A servo motor's rotor has a core 48 mm long, built up from these pieces, that carries permanent magnets.

- The core is pressed on a shaft seat of 16.02.
- Ten arc magnets stand round it in each of two rows. Their inner radius is 12 and each spans 32° of its 36° pitch.
- The rear row is turned by 3° against the front row, to soften cogging.
- The magnets are glued and then banded; until the glue sets, something must keep them at their pitch.
- The core closes the magnets' flux from pole to pole. Stator teeth passing at 3000 rpm make that flux ripple.
- Needed: 2,880,000 a year.

The rippling flux would drive eddy currents in a solid core, so I build it from 0.5 mm electrical steel. At almost three million a year, a stamping die is the only sensible tool. It cuts bore and rim in one stroke, so that they run true to each other.

The sheet is a ring, 16 inside and 24 outside. Half a pole covers 3.8 mm of the rim, and its flux turns sideways through a wall 4 mm wide, so the steel is loaded no more densely than the magnets' feet.

Ten ribs, 0.7 wide and 0.5 high, stand on the rim. The gap between two magnets is 0.84 at that radius, which leaves 0.07 on each side of a rib: enough to drop the magnets in, and close enough to space them.

The bore is round, without a key. The same sheet therefore serves both rows, the second half of the stack simply being turned by 3°.

The model, in CadQuery:

```python
"""Rotor lamination."""

import cadquery as cq

CORE_SEAT = 16
SHEET = 0.5
POLES = 10
ROTOR_D = 24
ROTOR_RIB = (0.7, 0.5)  # between the magnets: width, height


sheet = (
    cq.Workplane("XY")
    .circle(ROTOR_D / 2)
    .circle(CORE_SEAT / 2)
    .extrude(SHEET)
    .polarArray(ROTOR_D / 2, 180 / POLES, 360, POLES)
    .rect(2 * ROTOR_RIB[1], ROTOR_RIB[0])
    .extrude(SHEET)
)

result = sheet
```
